The pump's flow depends on the angle of this plate, which rocks between 2° and 16.6° about a cross axis. Origin: where that axis crosses the shaft; x along the plate's own axis away from the pistons, y along the cross axis, z toward the actuator, in mm.

- Nine pistons press on a separate running ring, 144 outside, whose back lies at x 21. Its spigot is 74 across and 4.5 long.
- Thrust 98 kN, up to 80 kN of it on one side.
- The housing offers two hollow cradle pads of radius 68, y ±36 to ±66, each with a 4 mm hole at y ±60 that gives oil at 343 bar on the loaded side.
- The actuator's 24 mm ball works in a bush, 30 outside and 18 long, centred at z 97. It pushes along x with about 8 kN, reversing.
- A 52 mm shaft passes through. Tilting moves the z side toward the pistons.
- Yearly need: 3,000.

Rockers, ring seat and arm in one piece call for a casting. GJS-600 is strong enough, and its nitrided surface slides well in the cradle.

Each rocker is ground to a radius 0.02 mm under the cradle's. 80 kN on one pad is too much for a plain sliding face, so each rocker has a pocket of 54 × 19 mm over the oil hole. At 343 bar the pocket alone lifts about 34 kN, and the land round it adds more. R3 at its floor eases the pulsing stress. Between the rockers a rib, 0.1 mm clear of each pad, guides the plate sideways.

The arm's neck is 17 mm thick and 42 wide. At full tilt the ball works some 25 mm above it, so 8 kN makes about 100 MPa.

The shaft's slot is 56 mm wide and runs from z -46 to 29. It is lopsided because the plate tilts only one way.

The model, in build123d:

```python
"""Swash plate."""

from collections import namedtuple
from math import radians, tan
from build123d import *

BARREL_D = 204
STOCK = 3
DRAFT = 1.2
LEAD_IN = 1.2
LEAD_ANGLE = 30
POINT, GUN_POINT = 0.5 / tan(radians(70)), 0.3  # length of a 140 degree drill's point and of a gun drill's, in diameters
PITCH_R = 52
SOLE = 16
SHOE_PLATE_THICK = 5
CRADLE_R = 68
CRADLE_Y = 36
BUSH_D = 30
BUSH_SPAN = (88, 106)
SQUEEZED, GROOVE_WIDTH = 0.78, 1.35
DOWN = (0, 0, -1)
OUT = (1, 0, 0)
STANDING = (Align.CENTER, Align.CENTER, Align.MIN)
SIDES = {"X": Plane.YZ, "Y": Plane.ZX, "Z": Plane.XY}
Holes = namedtuple("Holes", "kind places way d depth pitch", defaults=(0,))  # drill, gun, ream, bore, sink, tap or lead
Gland = namedtuple("Gland", "places way ring")  # an O-ring's groove in a face
Pocket = namedtuple("Pocket", "side floor corners tool island floor_r", defaults=(0, 0))
Facing = namedtuple("Facing", "side floor")
Spigot = namedtuple("Spigot", "side floor d")  # a face round a spigot on the shaft's axis
Kidneys = namedtuple("Kidneys", "side floor arcs width tool floor_r", defaults=(0,))  # slots along the pistons' circle


def mouth_d(d):
    return d + 2 * LEAD_IN * tan(radians(LEAD_ANGLE))


def gland_sizes(ring):
    """Inner and outer diameter and depth of a groove in a face."""
    return ring[0], ring[0] + 2 * GROOVE_WIDTH * ring[1], SQUEEZED * ring[1]


def box_corners(u0, v0, u1, v1, r=0):
    return [(u0, v0, r), (u1, v0, r), (u1, v1, r), (u0, v1, r)]


def facing(at, way):
    """A place with its z along way."""
    return Plane(origin=at, z_dir=way, x_dir=(-way[1] / way[0], 1, 0) if way[0] else OUT).location


def outline(corners):
    """Sketches a polygon with rounded corners."""
    with BuildSketch() as sketch:
        with BuildLine():
            Polyline([c[:2] for c in corners], close=True)
        make_face()
        for u, v, *radius in corners:
            if any(radius):
                fillet(sketch.vertices().sort_by_distance((u, v, 0))[0], radius[0])
    add(sketch.sketch)


def drafted(plane, corners, *reaches):
    """Extrudes an outline from the parting plane, with draft."""
    with BuildSketch(plane) as sketch:
        outline(corners)
    with BuildPart() as lump:
        for reach in reaches:
            extrude(sketch.sketch, reach, taper=DRAFT)
    return lump.part


def sketch_floor(cut):
    if isinstance(cut, Kidneys):
        for first, last in cut.arcs:
            with BuildLine(mode=Mode.PRIVATE) as path:
                CenterArc((0, 0), PITCH_R, first, last - first)
            SlotArc(path.wire(), cut.width)
    elif isinstance(cut, Spigot):
        Circle(BARREL_D)
        Circle(cut.d / 2, mode=Mode.SUBTRACT)
    else:
        outline(cut.corners)
        if cut.island:
            Circle(cut.island / 2, mode=Mode.SUBTRACT)


def recess(cut):
    """What is cut away above a floor."""
    plane = SIDES[cut.side[1]].offset(cut.floor)
    with BuildPart() as room:
        with BuildSketch(plane) as floor:
            sketch_floor(cut)
        extrude(floor.sketch, 200 if "+" in cut.side else -200)
        if getattr(cut, "floor_r", 0):
            fillet(room.faces().filter_by(plane).sort_by_distance(plane.origin)[0].edges(), cut.floor_r)
    return room.part


def machine(features):
    """Cuts a table of faces, pockets, glands and holes."""
    for cut in features.values():
        if isinstance(cut, Facing):
            split(bisect_by=SIDES[cut.side[1]].offset(cut.floor), keep=Keep.BOTTOM if "+" in cut.side else Keep.TOP)
        elif isinstance(cut, (Pocket, Spigot, Kidneys)):
            add(recess(cut), mode=Mode.SUBTRACT)
        elif isinstance(cut, Gland):
            inner, outer, depth = gland_sizes(cut.ring)
            with BuildSketch(*[facing(at, cut.way) for at in cut.places]) as mouth:
                Circle(outer / 2)
                Circle(inner / 2, mode=Mode.SUBTRACT)
            extrude(mouth.sketch, depth, mode=Mode.SUBTRACT)
        else:
            with Locations(*[facing(at, cut.way) for at in cut.places]):
                Cylinder(cut.d / 2, cut.depth, align=STANDING, mode=Mode.SUBTRACT)
                if cut.kind in ("drill", "gun", "tap"):
                    add(drill_shape(core_d(cut), core_depth(cut), GUN_POINT if cut.kind == "gun" else POINT), mode=Mode.SUBTRACT)
                elif cut.kind == "lead":
                    Cone(mouth_d(cut.d) / 2, cut.d / 2, cut.depth, align=STANDING, mode=Mode.SUBTRACT)


def drill_shape(d, depth, point):
    return Solid.make_cylinder(d / 2, depth) + Solid.make_cone(d / 2, 0, point * d, Plane.XY.offset(depth))


def core_d(hole):
    return round(hole.d - hole.pitch, 1)


def core_depth(hole):
    return hole.depth + 2 * hole.pitch


SWASH_FACE, PLATE_SEAT_D, SHAFT_HOLE_D, ROCKER_Y, POCKET_FLOOR_R = SOLE + SHOE_PLATE_THICK, 74, 66, 66, 3
SWASH_CUTS = {
    "face": Holes("sink", [(SWASH_FACE - STOCK, 0, 0)], OUT, 150, STOCK),
    "plate seat": Holes("bore", [(SWASH_FACE, 0, 0)], OUT, PLATE_SEAT_D, 5),
    "shaft hole": Holes("sink", [(SWASH_FACE, 0, 0)], OUT, SHAFT_HOLE_D, 12),
    "shaft slot": Pocket("+X", SWASH_FACE + 4.5, box_corners(-28, -46, 28, 29, 26), 20),
    # On the loaded side, delivery oil in the pocket and on the land round it bears about two thirds of that rocker's load.
    "far pocket": Pocket("+X", CRADLE_R - 7, box_corners(42, -27, 61, 27, 7), 12, floor_r=POCKET_FLOOR_R),
    "near pocket": Pocket("+X", CRADLE_R - 7, box_corners(-61, -27, -42, 27, 7), 12, floor_r=POCKET_FLOOR_R),
    "far rocker": Pocket("+Y", CRADLE_Y - 0.1, box_corners(-85, 20, 85, 100, 5), 10, 2 * CRADLE_R - 0.04),
    "near rocker": Pocket("-Y", 0.1 - CRADLE_Y, box_corners(-85, 20, 85, 100, 5), 10, 2 * CRADLE_R - 0.04),
    "bush seat": Holes("bore", [(0, 0, BUSH_SPAN[1] + 2)], DOWN, BUSH_D, 24),
}


def swash_pattern():
    with BuildPart() as pattern:
        for r, reach in ((CRADLE_R + 2.5, ROCKER_Y), (CRADLE_R + 4.5, CRADLE_Y + 2)):  # rockers, and the rib that guides them
            with BuildSketch(Plane.XZ):
                Circle(r)
                with Locations((60, 0)):
                    Rectangle(80, 104, mode=Mode.INTERSECT)
            extrude(amount=reach, both=True, taper=DRAFT)
        add(drafted(Plane.XZ, box_corners(SWASH_FACE - STOCK, -80, 40, 80), 80, -80))
        with Locations(facing((0, 0, 0), OUT)):
            Cylinder(72, 200, mode=Mode.INTERSECT)
        arm = [(-21, 87, 2), (13, 87, 6), (22, 74, 6), (22, 55), (39, 55), (39, 82, 10), (20, 106.5, 10), (-21, 106.5, 2)]
        add(drafted(Plane.XZ, arm, 21, -21))
    return pattern.part


pattern = swash_pattern()
cores = None
features = SWASH_CUTS

with BuildPart() as piece:
    add(pattern)
    if cores:
        add(cores, mode=Mode.SUBTRACT)
    machine(features)

result = piece.part
```
